Outlet pressure in our air regulator pushes a flexible skin up against a spring. Design that skin for an effective diameter of 24.7 mm and up to 10.5 bar from below, which is 1.05 × 479 = 503 N.

Heights are from the housing's ledge, which holds the rim and lies between 28.8 and 33.5 mm diameter. A slip ring presses on the rim from above: its face is at 1.6 mm, and its lip, 28 to 29.8 mm in diameter, reaches down to 1 mm.

In the middle, a brass button with a 7 mm boss clamps from below at 0.2 mm, out to 12 mm diameter. A steel plate of 21.2 mm diameter with a rounded edge lies on top at 1 mm. Both move 1 mm up and 2 mm down, and air must not leak past them.

A separate polyamide ply, 0.25 mm thick, will follow the upper face. Oily air, 0 to 50 °C; 50,000 a year.

Nitrile rubber resists the oil in the air. It is pressed hot around the polyamide ply, which lies flush in the dry face and runs 0.5 mm into the bead.

The skin is 1 mm thick, ply included. Between plate and housing it rises in a fold, so the centre moves by rolling rather than by stretching. The fold is centred on 24.7 mm diameter, which gives the effective area asked for. Across its 3.3 mm width, 10.5 bar causes a pull of 1.05 × 3.3 / 2 = 1.7 N per mm of circumference. The ply carries that, where plain rubber would stretch.

The rim is a bead 1.3 mm wide and 2 mm high. The slip ring squeezes it to 1.6 mm, or 20%, which seals it, and the bead's inner wall hooks behind the ring's lip.

The 7 mm centre hole fits the button's boss. Around it the skin is squeezed from 1 to 0.8 mm and seals there too.

The part in CadQuery (millimetres):

```python
"""Diaphragm."""

import cadquery as cq

CHAMBER_D = 28
SKIN = 1
PLY = 0.25
DISC_D = 21
BEAD_R = 15
RIM_R = 16.3
BEAD_H = 2


def profile(points):
    """A closed outline; a third number rounds that corner."""
    corners = [p[:2] for p in points]
    sketch = cq.Sketch().polygon([*corners, corners[0]])
    for x, y, radius in (p for p in points if len(p) == 3):
        sketch = sketch.vertices(cq.selectors.NearestToPointSelector((x, y, 0))).fillet(radius).reset()
    return sketch


HUB_R, FOLD_IN, FOLD_OUT = 3.5, DISC_D / 2 + 0.2, CHAMBER_D / 2
FOLD_R, PLY_R = (FOLD_IN + FOLD_OUT) / 2, BEAD_R + 0.5

# A polyamide ply on the dry side, anchored in the bead, carries the fold's pull
PLY_SIDE = [(FOLD_OUT - 0.25, SKIN - PLY, 0.3 + PLY), (FOLD_R, SKIN + 1.3, 1.5 - PLY), (FOLD_IN + 0.25, SKIN - PLY, 0.3 + PLY)]

# A rolling fold between the plate and the clamped bead
outline = profile([(HUB_R, 0), (FOLD_IN + 0.6, 0, 1), (FOLD_R, 1.1, 0.5), (FOLD_OUT - 0.6, 0, 1), (RIM_R, 0), (RIM_R, BEAD_H, 0.6), (BEAD_R, BEAD_H, 0.6),
                   (BEAD_R, SKIN), (PLY_R, SKIN), (PLY_R, SKIN - PLY), *PLY_SIDE, (HUB_R, SKIN - PLY)])
diaphragm = cq.Workplane("XZ").placeSketch(outline).revolve(360, (0, 0, 0), (0, 1, 0))

result = diaphragm
```
